Needed 1,500 times a year, this flat deck clamps the four 5 mm thick arm roots of a small quadcopter from above and carries its electronics. From the frame's centre (x sideways, y to the tail, mm), M3 screws from below must find threads at (±25, ±20.5), (±16, 0) and on a 30.5 mm square; others pass through at (±14.5, ±28), (±12.5, 77) and on a 20 mm square, a video transmitter centred at y 52.5 uses squares of 30.5 (M3), 25.5 (M2.5) and 20 (M2), and a receiver lead rises on the centre line near y 39. Each arm pries upward with 60 N at the clamp's edge, 6 mm beyond the screw at (±25, ±20.5), and 130 mm propeller discs turn above, centred at (±86.7, ±70.9).

The deck has to resist prying at four corners and weigh little behind them. Phenolic laminate, 2.5 mm thick, routs to any outline. At each arm the moment is 60 × 6 = 360 N mm; across the nut hole, where at least 8.6 mm of width is left, that gives about 40 MPa.

Sheet this thin holds no lasting M3 thread, so ten 4.2 mm holes take steel press nuts. The other holes are plain clearance.

Four lobes cover the arm roots. Behind them the plate narrows to about 32 mm, then widens again at the transmitter's rear holes, which would otherwise break through the edge. Even there it stays about 3.5 mm outside the propeller discs in plan. A 12 mm wide window takes weight out of the middle, and the lead gets an 8 × 4 mm slot. Both outline edges and the slot have 0.4 mm chamfers, so the lead meets no sharp edge.

The part in build123d (millimetres):

```python
"""Mid plate."""

import math
from build123d import *

MID_T = 2.5
EDGE = 0.4  # chamfer on the laminate's outlines
M3_CLEAR = 3.2
M2_CLEAR = 2.2
M25_CLEAR = 2.7
NUT_HOLE = 4.2
CAGE_X = 14.5  # x of the M3 screws that pass through at y ±28
OUTER_SCREW = (25, 20.5)
INNER_SCREW = (CAGE_X, 28)
KEY_SCREW = (16, 0)
REAR_SCREW = (12.5, 77)
STACK_LARGE, STACK_SMALL = 30.5, 20  # flight stack, M3
VTX_Y = 52.5
VTX_PATTERNS = [(30.5, M3_CLEAR), (25.5, M25_CLEAR), (20, M2_CLEAR)]  # video transmitter: square, hole
WAIST = 22.5
CLAMP_END = 31.5
LOBE = [(WAIST, 7.9, 5), (33.4, 19.4, 0.6), (26.3, 28.9, 0.6), (22.7, 26.3, 4.5)]
CLAMP_CORNER = (16.6, CLAMP_END, 2.5)
POCKET_DEPTH = 1
DECK_HALF = [(18.6, 29.6, 1.5), (17.8, 40.4, 1.5), (16.3, 42.4, 1.5), (15.8, 63.7, 1.5), (18.5, 66.4, 1), (15.1, 80.6, 2.8), (11.2, 80.6, 2.5), (6, 75.3, 1.5)]
MID_WINDOW_HALF = [(0, -17, 2), (6, -11, 2), (6, 11, 2), (0, 17, 2)]
LEAD_SLOT = (39, 8, 4)  # y, length, width: the receiver's lead


def strokes(corners):
    """Each corner as the points of its rounding (start, middle, end), or as one point if it is sharp."""
    points = [Vector(x, y) for x, y, _ in corners]
    rounded = []
    for before, at, after, (_, _, radius) in zip(points[-1:] + points, points, points[1:] + points[:1], corners):
        back, on = (before - at).normalized(), (after - at).normalized()
        half = math.radians(back.get_angle(on)) / 2
        run, rise = radius / math.tan(half), radius / math.sin(half) - radius
        rounded.append((at + back * run, at + (back + on).normalized() * rise, at + on * run) if radius else (at,))
    return rounded


def outline(corners):
    """A face from corners (x, y, radius): straight sides, and tangent arcs between them."""
    bends = strokes(corners)
    with BuildSketch() as sketch:
        with BuildLine():
            add([Edge.make_three_point_arc(*bend) for bend in bends if len(bend) == 3])
            add([Edge.make_line(bend[-1], following[0]) for bend, following in zip(bends, bends[1:] + bends[:1])])
        make_face()
    return sketch.sketch


def across_x(corners):
    return [(-x, y, r) for x, y, r in reversed(corners)]


def across_y(corners):
    return [(x, -y, r) for x, y, r in reversed(corners)]


def whole(half):
    """A half outline with its mirror image across x."""
    return half + across_x([c for c in half if c[0]])


def moved(corners, dx=0, dy=0):
    return [(x + dx, y + dy, r) for x, y, r in corners]


def pair(x, y):
    return [(x, y), (-x, y)]


def four(x, y):
    return pair(x, -y) + pair(x, y)


def square(side, y=0):
    return [(px, py + y) for px, py in four(side / 2, side / 2)]


NUT_PLACES = four(*OUTER_SCREW) + pair(*KEY_SCREW)
ROOF_PLACES = four(*INNER_SCREW) + pair(*REAR_SCREW)
MID_PLATE = dict(
    chamfered=[-1, 0],
    thickness=MID_T,
    corners=whole(across_y(LOBE + [CLAMP_CORNER]) + LOBE + DECK_HALF),
    holes={
        NUT_HOLE: NUT_PLACES + square(STACK_LARGE),
        M3_CLEAR: ROOF_PLACES + square(STACK_SMALL) + square(VTX_PATTERNS[0][0], VTX_Y),
        **{d: square(side, VTX_Y) for side, d in VTX_PATTERNS[1:]},
    },
    windows=[whole(MID_WINDOW_HALF)],
    lead_ways=[moved(whole([(LEAD_SLOT[1] / 2, s * LEAD_SLOT[2] / 2, 1.8) for s in (-1, 1)]), 0, LEAD_SLOT[0])],
)


def laminate(chamfered, thickness, corners, holes, windows=(), lead_ways=(), pockets=()):
    """A routed plate on z = 0. chamfered: the faces on which the outline and the ways for leads are broken, 0 the lower and -1 the upper; pockets open downward."""
    with BuildPart() as plate:
        extrude(outline(corners), thickness, dir=(0, 0, 1))
        for way in lead_ways:
            extrude(outline(way), thickness, dir=(0, 0, 1), mode=Mode.SUBTRACT)
        for face in chamfered:
            chamfer(plate.faces().sort_by(Axis.Z)[face].edges(), EDGE)
        for d, places in holes.items():
            with Locations(*places):
                Hole(d / 2)
        for window in windows:
            extrude(outline(window), thickness, dir=(0, 0, 1), mode=Mode.SUBTRACT)
        for pocket in pockets:
            extrude(outline(pocket), POCKET_DEPTH, dir=(0, 0, 1), mode=Mode.SUBTRACT)
            chamfer(plate.edges(Select.LAST).group_by(Axis.Z)[0], EDGE)
    return plate.part


result = laminate(**MID_PLATE)
```
